- Raises a signal socket from a motor's housing to the level of the sheet hood round it, and closes the slot in that hood. Datum: the socket's axis, rearward positive.
- Housing: flat top, 14 mm cable way, M2.5 threads 22.6 square and 6 deep. The flat ends at 89; a shield and a cover of about the same height follow.
- Socket: M23, flange 28 square and 2.5 thick with its own O-ring, held by M2.5 × 16 screws; its seat lies 9.5 above the housing.
- Hood: its slot is 32 wide and must be filled from -36 to 108, where the next socket's base begins. The hood slides off rearward past this part while the cable stays plugged in.
- Cooling air under slight pressure beneath the hood; IP65 at the cable way.
- 1,000 motors a year, one each.

The hood has to slide past, so nothing may stand wider than its slot or catch its edge. The part is a bar 30 wide, 142 long and 9.5 thick, with 3 mm corners. It leaves seams of 1 mm along both sides and to the next base, and lies flush with the hood, so little air escapes.

6061-T6 milled from flat stock needs no tooling, and the shape is simple. The socket end has a 14 mm cable hole and four 2.9 mm holes. The M2.5 × 16 screws go through flange and base and still reach 4 mm into the housing. An O-ring groove in the underside, for a 17 × 1.5 ring, seals the cable way.

The long tail only fills the slot. It crosses from housing to shield to cover, whose heights never match exactly, so its underside is relieved by 0.5 mm. Otherwise it could rock on them and lift the O-ring.

The model, in OpenSCAD:

```openscad
// Resolver base. Its tail shuts the hood's slot, and is relieved so that it can't rock on shield and cover.

$fn = 96;
eps = 0.01;

HALF = 71;  // from the motor's axis to the housing's flat top
SOCKET_PORT = 14;
FACE_CORD = 1.5;
FACE_GROOVE_W = 2;
FACE_GROOVE_DEPTH = 1.15;
BASE_RING = 17;
SOCKETS_AT = [257, 380, 429];
SOCKET_PITCH = 22.6;
// both bases lie flush in one slot of the hood, so that the shroud slides off past the wired sockets
SOCKET_BASE = 30;
BASE_SEAM = 1;
BASE_RELIEF = 0.5;
SHROUD_HALF = 80.5;
CUT_OUT_END = 221;
HOOD_SLOT_W = SOCKET_BASE + 2 * BASE_SEAM;
CLEARANCE = 2.9;  // M2.5
BASE_T = SHROUD_HALF - HALF;

function grid(x, y) = [[x / 2, y / 2], [-x / 2, y / 2], [-x / 2, -y / 2], [x / 2, -y / 2]];

SOCKET_SCREWS = grid(SOCKET_PITCH, SOCKET_PITCH);
// the resolver's, from the hood's cut-out to the encoder's base
LONG_BASE = [CUT_OUT_END + BASE_SEAM - SOCKETS_AT[0], SOCKETS_AT[1] - HOOD_SLOT_W / 2 - SOCKETS_AT[0]];

// An O-ring's groove in the face z = 0.
module face_groove(ring) {
    near = (ring + FACE_CORD - FACE_GROOVE_W) / 2;
    rotate_extrude()
        translate([near, -eps])
            square([FACE_GROOVE_W, FACE_GROOVE_DEPTH + eps]);
}

module bore(places, d, depth) {
    for (p = places)
        translate([p[0], p[1], -eps])
            cylinder(d = d, h = depth + 2 * eps);
}

module base_outline(start, end) {
    translate([(start + end) / 2, 0])
        offset(r = 3)
            square([end - start - 2 * 3, SOCKET_BASE - 2 * 3], center = true);
}

module base_block(start, end) {
    difference() {
        linear_extrude(BASE_T) base_outline(start, end);
        bore([[0, 0]], SOCKET_PORT, BASE_T);
        bore(SOCKET_SCREWS, CLEARANCE, BASE_T);
        face_groove(BASE_RING);
    }
}

difference() {
    base_block(LONG_BASE[0], LONG_BASE[1]);
    translate([SOCKET_BASE / 2, -SOCKET_BASE / 2 - eps, -eps])
        cube([LONG_BASE[1], SOCKET_BASE + 2 * eps, BASE_RELIEF + eps]);
}
```
